The seat rail of a reclining chair ends behind the sitter, and the back must hinge there. This piece joins the two. Datum: the centre of the rail's rear end; forward and up are positive.

- Rail: 25 mm high, 24 wide, walls 2 mm. A cloth channel 10 mm wide hangs from its roof down to 2.5 mm above the centreline.
- An 8 mm steel pin crosses the rail 21 mm forward and 2 mm down.
- Back hinge axis: 28 mm behind and 27.5 mm up, on an 8 mm sleeve.
- The back's fork has a 16.4 mm slot and a knuckle of 17 mm radius. It turns by about 120° when the chair folds.
- Load: 400 N at the hinge, forward or upward.
- Outdoors; fitted after the rail is coated.
- 40,000 a year, the same left and right.

The hinge sits 27.5 mm above the rail, so 400 N forward puts 11 Nm on the rail's end. A plug confined to the space under the cloth channel would be shallow. I make the spigot a trough instead: a 4 mm floor with two 4.4 mm cheeks that pass the channel on both sides and fill the rail's height. At 20.6 mm deep, the cheeks alone see about 18 MPa.

The steel pin already crosses the rail, so it holds the spigot too and no rivet is needed. Its hole is 8.6 mm, with 4 mm of plastic below and 8 above.

Behind the rail an elbow of the same 24 mm width leads up to a blade 15.6 mm thick, which has 0.4 mm on each side in the fork. The elbow is hollowed round the fork's knuckle with 0.7 mm to spare. Blade and elbow are cored to keep the walls even. The material is PA6-GF30, moulded with side cores for the elbow and the trough.

The model, in FreeCAD:

```python
"""Seat tongue."""

import FreeCAD as App
import Part
from FreeCAD import Vector
from math import cos, radians, sin, tan

WALL = 2
RAIL_W = 24
RAIL_H = 25
SEAT_HINGE = Vector(-28, 27.5, 0)  # from the rear end of the seat rail
SEAT_KNUCKLE = 17
KNUCKLE_GAP = 0.5
EDGE_R = 2
ELBOW = [(0, RAIL_H / 2), (0, -RAIL_H / 2), (-21, -RAIL_H / 2, 24), (-36, 8, 3), (-30, 19.5)]
DRAFT = 1
SLIDE_DRAFT = 0.6
SHELL = 3.5
TONGUE_W = 15.6
FORK_GAP = 16.4
HUB_R = 7.5
SPIGOT_L = 35
SPIGOT_PLAY = 0.4
TROUGH_W, TROUGH_FLOOR = 10.8, 4  # the seat tongue's spigot is a trough round the rail's channel
ELBOW_HOLLOW = [(0.7 - SHELL, -50), (-SHELL, RAIL_H / 2 - SHELL, 1.5), (-20, 13), (-27, 8), (-50, 8), (-51, -50)]
GUIDE_PIN_AT = 21
GUIDE_PIN_Y = -2
GUIDE_PIN_D = 8
PLAY = 0.2
SLEEVE_D = 8

Z_AXIS = Vector(0, 0, 1)


def polar(r, angle):
    return (r * cos(radians(angle)), r * sin(radians(angle)))


BORE_BOTTOM = WALL - RAIL_H / 2
BORE_W = RAIL_W - 2 * WALL


def rounded(corners, z=0, inset=0):
    """A polygon; a corner's third number is its radius."""
    paths = []
    for i, (x, y, *radius) in enumerate(corners):
        corner = Vector(x, y, 0)
        before = Vector(*corners[i - 1][:2], 0)
        after = Vector(*corners[(i + 1) % len(corners)][:2], 0)
        u = (before - corner).normalize()
        v = (after - corner).normalize()
        half = u.getAngle(v) / 2
        inward = (u + v).normalize()
        corner = corner + inward * (inset / sin(half)) + Vector(0, 0, z)
        if radius:
            r = radius[0] - inset
            middle = corner + inward * (r / sin(half) - r)
            paths.append((corner + u * (r / tan(half)), middle, corner + v * (r / tan(half))))
        else:
            paths.append((corner,))

    edges = []
    for i, path in enumerate(paths):
        edges.append(Part.LineSegment(paths[i - 1][-1], path[0]).toShape())
        if len(path) == 3:
            edges.append(Part.Arc(*path).toShape())
    return Part.Wire(edges)


def drafted(corners, height, draft):
    """A convex outline that narrows from Z = 0 upward."""
    top = rounded(corners, height, height * tan(radians(draft)))
    return Part.makeLoft([rounded(corners), top], True, True)


def both_sides(half):
    return half.fuse(half.mirror(Vector(0, 0, 0), Z_AXIS))


def disc(r, width):
    """A disc drafted both ways from Z = 0."""
    h = width / 2
    return both_sides(Part.makeCone(r, r - h * tan(radians(DRAFT)), h))


def slab(corners, width, edge=0, seam=1):
    """An outline drafted both ways from Z = 0; its edges are rounded, except at the seam with the tube.

    The seam is at the +X end (1) or the -X end (-1).
    """
    half = drafted(corners, width / 2, DRAFT)
    if edge:
        rim = [e for e in half.Edges if e.CenterOfMass.z > width / 2 - 1e-4]
        rim.sort(key=lambda e: seam * e.CenterOfMass.x)
        half = half.makeFillet(edge, rim[:-1])
    return both_sides(half)


def pockets(r, width, web=SHELL):
    """Drafted round pockets from both sides, down to a web."""
    depth = (width - web) / 2
    return both_sides(Part.makeCone(r - depth * tan(radians(DRAFT)), r, depth, Vector(0, 0, web / 2)))


def spigot(depth, width, play=SPIGOT_PLAY):
    """A plug along +X for a tube's bore."""
    y = (depth - play) / 2
    return slab([(-1, -y), (SPIGOT_L, -y, EDGE_R), (SPIGOT_L, y, EDGE_R), (-1, y)], width - play, 1.2, -1)


def seat_tongue_core(gap=FORK_GAP, reach=100):
    """The room between the elbow's two cheeks; it widens toward -Y, the way its slide leaves."""
    narrow, wide = (gap / 2 + s * reach * tan(radians(SLIDE_DRAFT)) for s in (-1, 1))
    section = [(-reach, -wide), (reach, -narrow), (reach, narrow), (-reach, wide), (-reach, -wide)]
    wedge = Part.Face(Part.makePolygon([Vector(-reach, y, z) for y, z in section])).extrude(Vector(2 * reach, 0, 0))
    outline = Part.Face(rounded(ELBOW_HOLLOW, -FORK_GAP)).extrude(Vector(0, 0, 2 * FORK_GAP))
    # a sector is enough: it ends just before the full circle would touch the hollow's flat at Y = 8
    knuckle = Part.makeCylinder(SEAT_KNUCKLE + 2.5, 4 * FORK_GAP, SEAT_HINGE - Z_AXIS * (2 * FORK_GAP), Z_AXIS, 88)
    knuckle.rotate(SEAT_HINGE, Z_AXIS, -88)
    return wedge.common(outline.cut(knuckle))


def seat_tongue_trough():
    """Between the spigot's two cheeks, which fill the rail's height beside its channel."""
    y0, y1 = BORE_BOTTOM + SPIGOT_PLAY / 2 + TROUGH_FLOOR, RAIL_H
    z = TROUGH_W / 2
    outline = [(y0, -z, EDGE_R), (y1, -z, EDGE_R), (y1, z, EDGE_R), (y0, z, EDGE_R)]
    trough = drafted(outline, 2 * SPIGOT_L, -SLIDE_DRAFT)
    # drawn in Y and Z, along +X
    trough.Placement = App.Placement(Vector(0, 0, 0), App.Rotation(Vector(1, 1, 1), 120))
    return trough


neck = [(0, 0), *[polar(SEAT_KNUCKLE + 5, a) for a in (256, 285, 315)]]
sleeve_hole = Part.makeCylinder((SLEEVE_D + PLAY) / 2, RAIL_W, Vector(0, 0, -RAIL_W / 2))

result = (
    slab(ELBOW, RAIL_W, EDGE_R, 1)
    .cut(pockets(SEAT_KNUCKLE + KNUCKLE_GAP + PLAY, RAIL_W, 0).translated(SEAT_HINGE))
    .fuse(slab(neck, TONGUE_W - 2 * PLAY).translated(SEAT_HINGE))
    .fuse(disc(SEAT_KNUCKLE - PLAY, TONGUE_W).translated(SEAT_HINGE))
    .cut(pockets(SEAT_KNUCKLE - 3, TONGUE_W).translated(SEAT_HINGE))
    .fuse(disc(HUB_R, TONGUE_W).translated(SEAT_HINGE))
    .cut(sleeve_hole.translated(SEAT_HINGE))
    .fuse(spigot(RAIL_H - 2 * WALL, BORE_W))
    .cut(seat_tongue_trough())
    .cut(pockets((GUIDE_PIN_D + PLAY) / 2 + PLAY, RAIL_W, 0).translated(Vector(GUIDE_PIN_AT, GUIDE_PIN_Y, 0)))
    .cut(seat_tongue_core())
    .removeSplitter()
)
Part.show(result)
```
